This wheel takes the second reduction in a servo's gear train, 40 to 14, and passes 76 N mm at stall to a steel pinion fixed in its centre. With the datum on its axis at its underside, the driving pinion has 14 teeth of module 0.3, a profile shift of +0.15 and a 4.85 mm tip circle, stands 8.1 mm away and has teeth from z -0.7 to 1.0; the steel pinion comes from below with a shoulder at z 0 and a soft spigot of 3.23 mm, whose end is to be spread by 0.15 mm a side. Another wheel turns below z -0.3, the ceiling is at z 1.3, a fixed bush on the same axis begins at z 1.1, another of 2.8 mm stands 7.91 mm away, and 10,000 wheels a year run in grease.

The ratio and the driver fix 40 teeth of module 0.3, and a shift of -0.15 keeps the centres at 8.1 mm. The 12.5 mm tip circle passes the bush beside it with 0.26 mm to spare.

The tooth force is 76 / 6 = 13 N. On a face of 1 mm, with a form factor of 0.3, that is 13 / (1 x 0.3 x 0.3) = 140 MPa, so 7075 aluminium is strong enough and keeps the fast wheel light. The face ends level with the driver's teeth and leaves 0.1 mm to the bush above and 0.3 to the ceiling.

I turn the blank from bar, ream the bore to 3.2 mm, which grips the spigot by 0.03, and hob the teeth. The upper end of the bore has a 90 degree countersink, 3.53 mm across. The end of the spigot is spread into it, so the head locks the wheel to the shoulder without standing above the face. Anodising protects the teeth. They are cut 0.025 mm thin, for running play.

The model, in CadQuery:

```python
"""Wheel A."""

from math import acos, cos, degrees, pi, radians, sin, tan
import cadquery as cq


class Gear:
    def __init__(self, module, teeth, shift, tip, backlash, pressure=20):
        self.module = module
        self.teeth = teeth
        self.shift = shift
        self.tip = tip
        self.backlash = backlash  # off its teeth
        self.pressure = pressure


FAST_LASH = 0.025
WHEEL_A = Gear(0.3, 40, -0.15, 12.5, FAST_LASH)


def inv(angle):
    return tan(angle) - angle


def polar(origin, radius, angle):
    return (origin[0] + radius * cos(radians(angle)), origin[1] + radius * sin(radians(angle)))


PRESS = 0.03  # pinions in their wheels
STAKE = 0.15  # flare of the staked heads
WHEEL_A_T = 1
WHEEL_A_BORE = 3.2


def root_d(gear):
    return gear.module * (gear.teeth - 2.5 + 2 * gear.shift)


def teeth(gear):
    """Section of an involute gear, with a tooth on +x."""
    alpha, pitch = radians(gear.pressure), gear.module * gear.teeth / 2
    base, root, tip = pitch * cos(alpha), root_d(gear) / 2, gear.tip / 2
    thick = gear.module * (pi / 2 + 2 * gear.shift * tan(alpha)) - gear.backlash
    half = lambda r: degrees(thick / (2 * pitch) + inv(alpha) - inv(acos(min(base / r, 1))))
    mid, step = (base + tip) / 2, 360 / gear.teeth
    spot = lambda r, angle: polar((0, 0), r, angle)
    section = cq.Workplane("XY").moveTo(*spot(root, -half(base)))
    for a in (k * step for k in range(gear.teeth)):
        section = (
            section.lineTo(*spot(base, a - half(base)))
            .threePointArc(spot(mid, a - half(mid)), spot(tip, a - half(tip)))
            .threePointArc(spot(tip, a), spot(tip, a + half(tip)))
            .threePointArc(spot(mid, a + half(mid)), spot(base, a + half(base)))
            .lineTo(*spot(root, a + half(base)))
            .threePointArc(spot(root, a + step / 2), spot(root, a + step - half(base)))
        )
    return section.close()


gear = WHEEL_A
thick = WHEEL_A_T
bore = WHEEL_A_BORE
mouth = STAKE + PRESS / 2

result = (
    teeth(gear)
    .extrude(thick)
    .faces(">Z")
    .workplane(origin=(0, 0, thick))
    .cskHole(bore, bore + 2 * mouth, 90)
)
```
